A 10-inch propeller for a long-range quadcopter, turning clockwise seen from above. The aircraft weighs up to 6 kg on four rotors, and each should be able to give 40 N.

The motor offers 0.77 N m for ten seconds, at about 14,400 rpm. Measured from the seat: the seat is 14 mm across, with radial teeth between radii of 4 and 7 mm that must bite into the hub. The shaft is 5 mm and stands 19 mm high, and an M5 nut 7 mm tall with an 11.8 mm flange clamps the hub. The next rotor's axis is 296 mm away.

Blades hit grass now and then, and pilots change them often. We need 4,000 a year of this hand.

Glass-filled nylon is stiff enough for a thin blade, soft enough for the seat's teeth, and moulds in one shot, which suits a part that gets replaced.

Three blades reach 254 mm, with about 150 mm of pitch over the outer half. I estimate 4.1 kgf for 0.72 N m at 14,400 rpm, to be tested. The chord peaks near 22 mm, and the thickness falls from about 3 mm at the hub to 1.3 mm at the tip, because mass far out costs most. At that speed a 4.4 g blade with its centre at 56 mm pulls with 560 N, or 20 MPa on about 28 mm² at the hub. Thrust adds bending, so a burst test has to confirm the root.

The hub is 17 mm across and 11 mm tall, which leaves a millimetre of stud above the nut. Six blind holes from below keep its walls even; the seat's teeth bite on the lands between them.

The model, in build123d:

```python
"""Clockwise propeller."""

from math import hypot, radians, tan
from build123d import *

PROP_HUB_D, PROP_HUB_H, PROP_BORE, PROP_PARTING, DRAFT, BORE_DRAFT = 17, 11, 5.05, 6, 1, 0.6
CORE_PINS, CORE_PIN_R, CORE_PIN_D, CORE_PIN_DEPTH = 6, 5.5, 3, 8.5
PROP_D, TIP_R, BLADES, CAMBER, TRAILING_EDGE, ROOT_FILLET = 254, 5.2, 3, 0.035, 0.65, 0.5
BLADE = [  # radius; leading edge y, z; trailing edge y, z; thickness. Drawn for the clockwise hand
    (3, -4, 8.5, 4, 2.2, 3.4),
    (15.5, -7.2, 9.3, 6.6, 1.7, 3.1),
    (28, -9.4, 10.1, 9.3, 1.4, 2.7),
    (40.5, -10.5, 10.5, 9.9, 1.7, 2.4),
    (53, -11, 10.5, 8.9, 2.5, 2.1),
    (65.5, -11.1, 10.1, 7.7, 3.4, 1.9),
    (78, -10.7, 9.5, 6.5, 4.1, 1.7),
    (90.5, -9.8, 8.8, 5.4, 4.7, 1.5),
    (103, -8.3, 8.2, 4.5, 5.2, 1.35),
    (115.5, -6.2, 7.7, 3.8, 5.6, 1.2),
    (128, -3.4, 7.3, 3.1, 6.1, 1.1),
]
UP = (Align.CENTER, Align.CENTER, Align.MIN)


def section(points):
    """Half of a turned piece, from (radius, z) corners, standing on the xz plane."""
    with BuildSketch(Plane.XZ, mode=Mode.PRIVATE) as half:
        Polygon(*points, align=None)
    return half.sketch


def camber_line(station, t):
    """The point of a blade's mean line at t of the chord from its leading edge."""
    r, y0, z0, y1, z1, _ = station
    return Vector(r, y0 + (y1 - y0) * t, z0 + (z1 - z0) * t + 4 * CAMBER * (y1 - y0) * t * (1 - t))


def airfoil(station):
    def skin(t, side):
        half = station[5] * 1.3 * t ** 0.5 * (1 - t) + TRAILING_EDGE / 2 * t
        return camber_line(station, t) + Vector(0, 0, side * half)

    chord = [1, 0.8, 0.55, 0.3, 0.12, 0.03]
    points = [*(skin(t, 1) for t in chord), skin(0, 1), *(skin(t, -1) for t in reversed(chord))]
    return Face(Wire([Edge.make_spline(points, parameters=list(range(len(points)))), Edge.make_line(points[-1], points[0])]))


r, bore, slope = PROP_HUB_D / 2, PROP_BORE / 2, tan(radians(DRAFT))
with BuildPart(mode=Mode.PRIVATE) as blade:
    loft([airfoil(station) for station in BLADE])
    with BuildSketch(), Locations((PROP_D / 2 - TIP_R, -0.3)):  # the round tip
        Rectangle(2 * TIP_R, 4 * TIP_R, align=(Align.MIN, Align.CENTER))
        Circle(TIP_R, mode=Mode.SUBTRACT)
    extrude(amount=PROP_HUB_H, mode=Mode.SUBTRACT)
with BuildPart() as prop:
    revolve(section([(bore + PROP_HUB_H * tan(radians(BORE_DRAFT)), 0), (r - slope * PROP_PARTING, 0), (r, PROP_PARTING),
                     (r - slope * (PROP_HUB_H - PROP_PARTING), PROP_HUB_H), (bore, PROP_HUB_H)]))
    with PolarLocations(0, BLADES):
        add(blade.part)
    roots = prop.edges().filter_by(GeomType.BSPLINE).filter_by(lambda e: all(hypot((e @ t).X, (e @ t).Y) < r + 0.1 for t in (0, 1)))
    fillet(roots, ROOT_FILLET)
    with PolarLocations(CORE_PIN_R, CORE_PINS, 180 / CORE_PINS):
        Cone(CORE_PIN_D / 2, CORE_PIN_D / 2 - slope * CORE_PIN_DEPTH, CORE_PIN_DEPTH, align=UP, mode=Mode.SUBTRACT)

result = prop.part
```
